A ceiling rail for an inspection robot hangs from a pair of M10 rods at one hanger and from a single rod at another, 687 mm along the rail. This piece joins one rod of the pair to the rail; a second one faces it across the hanger's centre plane. Measured along the rail from that plane, an M8 screw holds the piece to the rail's top at 11 mm, and the rod stands at 46.5 mm, with a nut above and below the piece. The robot's wheels roll past on both sides: they reach 50 mm above the rail and leave a lane 53 mm wide along its middle, while above them there is room. With the robot at the rail's end the piece carries up to 350 N, in damp tunnel air. 200 are needed a year.

Screw and rod are 35.5 mm apart, and the wheels must pass between rail and ceiling, so the piece becomes a Z: a foot on the rail, an upright leg and a head 85 mm up. One strip of 3.04 mm S235, laser-cut and folded twice, does this without a weld, and powder coat keeps the damp off.

Foot and leg are 44 mm wide, which leaves 4.5 mm to the wheels on each side. From 62 mm up, clear of the wheels, the strip widens to 70 mm for the head.

The foot is stressed most, at the edge of the screw's head, 29 mm from the rod: 350 N × 29 mm over a section modulus of 44 × 3.04² / 6 = 68 mm³ gives 150 MPa, against a yield of 235. The foot stops 0.5 mm short of the centre plane, so that the two pieces don't touch. The holes are 9 and 11 mm, plain clearance for M8 and M10.

The model, in CadQuery:

```python
"""Rail strut."""

import cadquery as cq

THICK = 3.04
BEND_R = {THICK: 3.5}
CLEAR = {8: 9, 10: 11}
RAIL_H = 30
RAIL_Z = 203
RAIL_TOP = RAIL_Z + RAIL_H
HAT_W = 70
ROD_PITCH = 93
STRUT_Z, STRUT_REACH, STRUT_X, STRUT_WAIST, STRUT_HOLE = 318, 62, 29, 44, 11  # leg, waist and hole


def make_rail_strut():
    """Its foot stands on the rail and its head hangs on a rod; its waist passes between the load wheels."""
    height = STRUT_Z - RAIL_TOP
    inner = BEND_R[THICK]
    outer = inner + THICK
    part = (
        cq.Workplane("XZ")
        .moveTo(0.5, 0)
        .lineTo(STRUT_X - outer, 0)
        .tangentArcPoint((outer, outer))
        .lineTo(STRUT_X, height - inner)
        .tangentArcPoint((inner, inner))
        .lineTo(STRUT_REACH, height)
        .lineTo(STRUT_REACH, height + THICK)
        .lineTo(STRUT_X + inner, height + THICK)
        .tangentArcPoint((-outer, -outer))
        .lineTo(STRUT_X - THICK, outer)
        .tangentArcPoint((-inner, -inner))
        .lineTo(0.5, THICK)
        .close()
        .extrude(HAT_W / 2, both=True)
    )
    for s in (1, -1):
        waist = [(s * HAT_W / 2, height - 9), (s * STRUT_WAIST / 2, height - 23), (s * STRUT_WAIST / 2, -1), (s * HAT_W, -1), (s * HAT_W, height - 9)]
        part = part.cut(cq.Workplane("YZ").polyline(waist).close().extrude(STRUT_REACH))
    for x, z, d in ((ROD_PITCH / 2, height, CLEAR[10]), (STRUT_HOLE, 0, CLEAR[8])):
        part = part.cut(cq.Workplane("XY", origin=(x, 0, z)).circle(d / 2).extrude(THICK))
    return part


result = make_rail_strut()
```
